A swing arm carries a turntable at its end and a belt drive inside; this lid keeps spills out of it. Datum: swing axis, x along the arm, heights from the arm's upper rim.
- Rim outline: 40.7 mm radius about the axis, 52.4 mm wide along the arm, 34.2 mm radius about (154, 0).
- M3 threads in the rim at (48, −5) and (174.5, ±20.5).
- Belt tensioner: a screw head at (77, 9.4), 10.5 mm across, standing 2.8 mm above the rim.
- A 15 mm shaft turns at (154, 0). The lid holds its lip seal, 24 mm across and 5 mm high.
- Above the lid the turntable's hub, 36 mm across, passes at 9.5 mm, and the rest of the table at 14 mm.
- Splashes of buffer and alcohol; wiped down often.
- 1,000 a year.

There is 9.5 mm between the arm's rim and the turntable's hub, and the seal must fit in it. The lid rises to 9 mm there. Its seal pocket starts 3.5 mm above the rim, so the 5 mm seal ends just below the surface. The pocket tapers from 24 to 23.88 mm: the seal starts easily and ends in a light press.

ABS, injection-moulded with 2.5 mm walls, follows the arm's outline without machining. Over the belt the inside stands 6.5 mm above the rim and clears the tensioner's head. Over the hub end the top drops to 5 mm, joined by a ramp.

Three hollow posts carry the screws down to the rim, so tightening them doesn't bow the roof. The two far heads sit 29 mm from the shaft, outside the turntable's hub. Inside corners are coved with half the wall, except round the two far posts, where they are sharp. Under load, ABS wetted with alcohol can crack from such corners, so these must be rounded too, by 0.6 mm.

The model, in CadQuery:

```python
"""Arm lid. The origin lies on the swing axis, 168 below the arm's upper rim."""

import math
import cadquery as cq


def polar(radius, degrees, about=(0, 0)):
    return about[0] + radius * math.cos(math.radians(degrees)), about[1] + radius * math.sin(math.radians(degrees))


def tan(degrees):
    return math.tan(math.radians(degrees))


ARM_LENGTH = 154
ARM_LOW = 123
ARM_RIM = 168
HUB_R, ARM_HALF, ARM_END_R = 41.5, 27, 35
LID_TOP, LID_RAISED, LID_WALL = 173, 177, 2.5
LID_RAMP, LID_EDGE = (-13, 40), 0.6         # foot and head of the ramp on the hub
LID_COVE = LID_WALL / 2
LID_SCREWS = [(48, -5), polar(29, -45, (ARM_LENGTH, 0)), polar(29, 45, (ARM_LENGTH, 0))]
SEAL_Z = 171.5


def side_prism(corners, half=600):
    """An (x, z) outline drawn out to both sides."""
    return cq.Workplane("XZ").polyline(corners).close().extrude(half, both=True)


def posts(points, d0, d1, z0, z1):
    """Upright cones, d0 across at z0 and d1 at z1."""
    cone = cq.Solid.makeCone(d0 / 2, d1 / 2, z1 - z0)
    return (
        cq.Workplane("XY", origin=(0, 0, z0))
        .pushPoints(points)
        .eachpoint(lambda loc: cone.moved(loc), useLocalCoordinates=True)
    )


def arm_plan(inset):
    return (
        cq.Sketch()
        .circle(HUB_R - inset)
        .push([(ARM_LENGTH / 2, 0)])
        .rect(ARM_LENGTH, 2 * (ARM_HALF - inset))
        .push([(ARM_LENGTH, 0)])
        .circle(ARM_END_R - inset)
        .reset()
        .clean()
        .vertices(">Y or <Y")
        .fillet(4 + inset)
        .reset()
    )


def lid_body(inset=0.0):
    edge, foot = (ARM_RIM - ARM_LOW) * tan(1), ARM_RIM - bool(inset)
    top, low = LID_TOP - inset, LID_TOP - inset - 3

    raised = (
        cq.Workplane("XY", origin=((ARM_LENGTH - 30) / 2, 0, low))
        .rect(ARM_LENGTH + 30, 2 * (ARM_HALF - 2.2 - inset))
        .extrude(LID_RAISED - inset - low, taper=3)
        .union(posts([(ARM_LENGTH, 0)], 2 * (ARM_END_R - 2 - inset), 2 * (ARM_END_R - 2.4 - inset), low, LID_RAISED - inset))
    )
    if inset:
        raised = raised.cut(
            side_prism([(-40, top - 2), (LID_RAMP[1], LID_RAISED - inset), (LID_RAMP[1], 190), (-40, 190)])
        )
        # the upper outline, without the ramp's head and foot
        raised = (
            raised.edges()
            .filter(
                lambda e: e.BoundingBox().zmin > low + 0.5
                and e.Center().x > -1
                and abs(e.Center().y) + abs(e.Center().x - LID_RAMP[1]) > 15
            )
            .fillet(LID_COVE)
        )

    body = (
        cq.Workplane("XY", origin=(0, 0, foot))
        .placeSketch(arm_plan(edge + inset))
        .extrude(top - foot, taper=1.5)
        .faces(">Z")
        .edges()
        .fillet(LID_COVE if inset else LID_EDGE)
        .union(raised)
    )
    if not inset:
        # hollow corners: round the foot of the raised part, and upright where its sides meet the round end
        around = body.faces("|Z").faces(">Z[-2]").val().innerWires()[0].Edges()
        upright = body.edges(
            cq.selectors.BoxSelector((120, -ARM_HALF, LID_TOP + 1), (140, ARM_HALF, LID_RAISED - 1))
        ).vals()
        body = body.newObject(around + upright).fillet(LID_EDGE)
        body = body.cut(
            side_prism([(-45, top), (LID_RAMP[0], top), (LID_RAMP[1], LID_RAISED), (LID_RAMP[1], 190), (-45, 190)])
        )
    return body


end = (ARM_LENGTH, 0)
ceiling = LID_RAISED - LID_WALL

lid = (
    lid_body()
    .cut(lid_body(LID_WALL))
    .union(posts(LID_SCREWS, 6.6, 7, ARM_RIM, LID_RAISED - 1))
    .union(posts([end], 28, 28.4, SEAL_Z - 2, LID_RAISED - 1))
)
lid = lid.edges(
    cq.selectors.NearestToPointSelector((*end, ceiling))
    + cq.selectors.NearestToPointSelector((*LID_SCREWS[0], ceiling))
).fillet(LID_COVE)
lid = (
    lid.cut(posts(LID_SCREWS, 3.3, 3.6, ARM_RIM, LID_RAISED))
    .cut(posts([end], 23.88, 24, SEAL_Z, LID_RAISED))
    .cut(cq.Workplane("XY", origin=(*end, ARM_RIM)).circle(18 / 2).extrude(LID_RAISED - ARM_RIM))
)

result = lid
```
